This board joins the twelve coils of a servo motor's stator through 24 terminal pins of 1.5 mm, standing in pairs every 30° at 60 mm out and 9 mm either side of each tooth's middle, and takes three phase leads of 2.5 mm². It rests 14 mm behind the stator iron inside an earthed housing of 66 mm bore radius, with a fixed bearing hub 17.6 mm behind the iron, and a bearing 52 mm across must pass through its middle. On the teeth at 0°, 30° and 330°, leads of an isolated thermal circuit rise 60.5 mm from the axis and must pass without touching it; 3,000 boards are needed a year. The coils, to which the pins are soldered, may reach 150 °C before their thermal switches open.

A flat ring reaches all 24 pins at once, so it is an etched and drilled circuit board, 1.6 mm thick. It ends 2 mm short of the bearing hub. Ordinary FR4 is rated for about 130 °C, 20 °C less than the coils may reach, so the board is of a glass-fibre laminate rated for 150 °C. This costs more than FR4, but is etched and drilled in the same way.

The outer radius is 63.5 mm, which leaves 2.5 mm to the earthed housing. The inner radius is 35 mm. The bearing passes with 9 mm to spare, and the ring is 28.5 mm wide for its conductors.

The pin holes are 1.8 mm, because the board has to drop over all 24 pins at once. Three 2.4 mm holes take the phase leads.

Three notches, 5 mm wide, run in from the rim to radius 58 mm. The thermal leads rise through them from the side, so they needn't be threaded through a hole.

The part in FreeCAD (millimetres):

```python
"""Connection board. Z = 0 is its face toward the stator, 14 mm behind the iron; Z runs away from the iron, and X points to the tooth at 0°."""

import FreeCAD as App
import Part
from FreeCAD import Vector

SEGMENTS = 12
PIN_X = 60
PIN_Y = 9
PIN_HOLE = 1.8
BOARD_T = 1.6  # glass-fibre laminate rated for 150 °C, not ordinary FR4
BOARD_IN_R = 35
BOARD_OUT_R = 63.5
PHASE_PADS, PHASE_HOLE = [(-38, 22), (-51, -10), (-38, -22)], 2.4  # U, V, W, each over a coil of its own phase
SWITCHED = (1, 0, 11)
SWITCH_NOTCH_X, SWITCH_NOTCH_W = 60.5, 5

ORIGIN, Z_AXIS = Vector(0, 0, 0), Vector(0, 0, 1)

board = Part.makeCylinder(BOARD_OUT_R, BOARD_T)
cuts = [Part.makeCylinder(BOARD_IN_R, BOARD_T)]

for k in range(SEGMENTS):
    for y in (-PIN_Y, PIN_Y):
        pin = Part.makeCylinder(PIN_HOLE / 2, BOARD_T, Vector(PIN_X, y, 0))
        cuts.append(pin.rotated(ORIGIN, Z_AXIS, k * 360 / SEGMENTS))

for x, y in PHASE_PADS:
    cuts.append(Part.makeCylinder(PHASE_HOLE / 2, BOARD_T, Vector(x, y, 0)))

# Round-ended notch, open at the rim
notch = Part.makeBox(
    2 * (BOARD_OUT_R - SWITCH_NOTCH_X), SWITCH_NOTCH_W, BOARD_T,
    Vector(SWITCH_NOTCH_X, -SWITCH_NOTCH_W / 2, 0),
).fuse(Part.makeCylinder(SWITCH_NOTCH_W / 2, BOARD_T, Vector(SWITCH_NOTCH_X, 0, 0))).removeSplitter()
for k in SWITCHED:
    cuts.append(notch.rotated(ORIGIN, Z_AXIS, k * 360 / SEGMENTS))

result = board.cut(cuts)
Part.show(result)
```
